- Joins the swinging frame of a split-core current transformer to its base, and can be taken out again.
- Datum: outer face of the front ear; depths run toward the rear.
- Front ear: 6 mm thick, with a 4.2 mm hole. Base: a bore behind it, 4.2 mm at its ends and 4.4 mm at the middle.
- Rear ear: a brass M3 insert from 28 to 33 mm deep, behind a short 4.2 mm hole.
- The frame swings 94° many times. The pin mustn't pinch the plastic ears or work loose.
- About 21 N across the pin while the frame is shut.
- Put in from the front, started by hand.
- Indoor use; 6,000 a year.

A plain screw would pull the ears together until they bind on the base. I make it a shoulder screw instead. The 4 mm shank is 28.2 mm long and locks against the insert at 28 mm, so the head stays 0.2 mm clear of the front ear.

The tip is M3 and 4.8 mm long, which reaches nearly through the insert, and a 0.4 mm chamfer helps it start. Rolling can't bring a full thread right up to the shoulder: its last turn or two would jam in the insert before the shoulder seats. So there is a turned neck under the shoulder, 2.2 mm across and 1.2 mm long. That leaves 3.6 mm for the thread, still six full turns. Strength isn't the limit: 21 N over two 4 mm sections is under 1 MPa, and even all of it across the neck is under 6 MPa. The diameter serves for bearing area in plastic.

The pin is cold-headed from bolt steel, hardened and zinc plated, with the neck turned before thread and knurl are rolled. The head is 8.5 mm across, about 2.1 times the shank. It takes about 26 mm of 4 mm wire, or 6.4 diameters, so it is upset in three blows. Its collar is knurled over 3.5 mm for the fingers, below a smooth, slightly dished crown.

The model, in build123d:

```python
"""Hinge pin. A shoulder screw, M3 at its tip. The shoulder locks against the insert, and the head stays clear of the ear.

Z = 0 is the underside of the head, 0.2 mm in front of the front ear's outer face. The tip points to -Z, toward the rear.
"""

from build123d import *

HALF = 16.5
PIN_D = 4
HEAD_D, CROWN_D, HEAD_H, KNURL_H = 8.5, 8.1, 6, 3.5
PIN_L = 2 * HALF
M3 = 3
NECK_D, NECK_L = 2.2, 1.2  # under the shoulder, where a rolled thread can't be full
INSERT_L = 5
END_PLAY = 0.2
SHANK_L = PIN_L + END_PLAY - INSERT_L


def pin_head():
    """Radius and height round the hinge pin's head: a knurled collar, then a smooth, dished crown."""
    r, crown = HEAD_D / 2, CROWN_D / 2
    return [(r, 0), (r, KNURL_H), (crown, KNURL_H + 0.3), (crown, HEAD_H - 0.5), (crown - 0.5, HEAD_H), (crown - 1.5, HEAD_H), (0, HEAD_H - 0.4)]


with BuildPart() as pin:
    with BuildSketch(Plane.XZ):
        Polygon((0, -PIN_L), (M3 / 2, -PIN_L), (M3 / 2, -SHANK_L - NECK_L), (NECK_D / 2, -SHANK_L - NECK_L), (NECK_D / 2, -SHANK_L),
                (PIN_D / 2, -SHANK_L), (PIN_D / 2, 0), *pin_head(), align=None)
    revolve()
    chamfer(pin.edges().sort_by(Axis.Z)[0], 0.4)

result = pin.part
```
